When power fails, a fitter presses this part with a small tool to shift a valve. Zero is the inner face of the tube's end wall, and outward is positive.

- The wall has a 5 mm bore, 20 mm long, chamfered 0.5 mm at both ends. Nothing may stick out of it.
- Oil inside is at up to 160 bar; the part must seal while it moves and can't be blown out.
- Inside, an armature with a 7 mm pocket in its rear face rests at −6.5 mm. It moves out to −3 mm in normal work without touching this part, and must be pushed in to −10 mm.
- A spring, 6.5 mm outside, 40.5 mm free and 0.72 N/mm, stands on the pocket's floor at −23.5 mm. It returns this part against about 9 N of seal drag.
- Hand force up to 200 N. 40,000 a year.

The part is a stem with a larger head inside the wall, so pressure can only seat it: 16 × 19.6 = 314 N, which shears the head's root at about 11 N/mm². Cold heading forms the head with little waste, and stainless 304 suits an end that is open to the weather.

The same 314 N is 114 N more than the hand's 200 N, so the part can't be pressed at 160 bar. At 50 bar it can: 5 × 19.6 = 98 N, with 9 N of drag and about 80 N to shift the valve, makes 187 N. The valve's data sheet and instructions must therefore limit hand operation to 50 bar in the tank line, which feeds the tube, and tell the fitter to let higher pressure down first.

The head is 10 mm across, to bridge the 7 mm pocket and seat the spring. Being 1.8 mm thick, it stays 1.2 mm clear of the armature in normal work and leaves the spring 21.7 mm long: 18.8 × 0.72 = 13.5 N, over the 9 N of drag.

The stem is 4.95 mm and ends 0.4 mm inside the bore's mouth. A dimple centres the tool.

The groove, 3.3 mm in diameter, gives a 1 mm O-ring 15% squeeze. It sits 13 mm out. Full travel is 8.2 mm, so the seal is still 4.8 mm inside the bore when the pin is fully pressed.

CAD program (FreeCAD, mm):

```python
"""Override pin. Its head is also the stop of the idle armature when the spool overshoots.

For hand operation at up to 50 bar in the tank line; higher pressure is let down first.
"""

import FreeCAD as App
import Part
from FreeCAD import Vector

BREAK = 0.5
OVERRIDE_MOUTH = 6
OVERRIDE_BORE = OVERRIDE_MOUTH - 2 * BREAK
OVERRIDE_D, OVERRIDE_L, DIMPLE_D, DIMPLE_DEPTH = OVERRIDE_BORE - 0.05, 19.6, 2.5, 0.7
OVERRIDE_HEAD_D, OVERRIDE_HEAD_L, GROOVE_AT, GROOVE_D, GROOVE_W = 10, 1.8, 13, 3.3, 1.3


def stepped(start, *steps):
    """Half section of a round piece: from start, each (diameter, up to)."""
    points = [Vector(0, 0, start)]
    for d, to in steps:
        points += [Vector(d / 2, 0, points[-1].z), Vector(d / 2, 0, to)]
    return [*points, Vector(0, 0, points[-1].z)]


def rims(part, *circles):
    """The round edges of a turned piece at each (diameter, z)."""
    return [e for e in part.Edges if isinstance(e.Curve, Part.Circle) for d, z in circles if abs(2 * e.Curve.Radius - d) + abs(e.Curve.Center.z - z) < 1e-3]


points = stepped(-OVERRIDE_HEAD_L, (OVERRIDE_HEAD_D, 0), (OVERRIDE_D, GROOVE_AT - GROOVE_W / 2), (GROOVE_D, GROOVE_AT + GROOVE_W / 2), (OVERRIDE_D, OVERRIDE_L))
profile = Part.Face(Part.makePolygon([*points, points[0]]))
pin = profile.revolve(Vector(0, 0, 0), Vector(0, 0, 1), 360)
pin = pin.cut(Part.makeCone(0, DIMPLE_D / 2, DIMPLE_DEPTH, Vector(0, 0, OVERRIDE_L - DIMPLE_DEPTH)))
pin = pin.makeChamfer(BREAK / 2, rims(pin, (OVERRIDE_D, OVERRIDE_L)))

result = pin
Part.show(result)
```
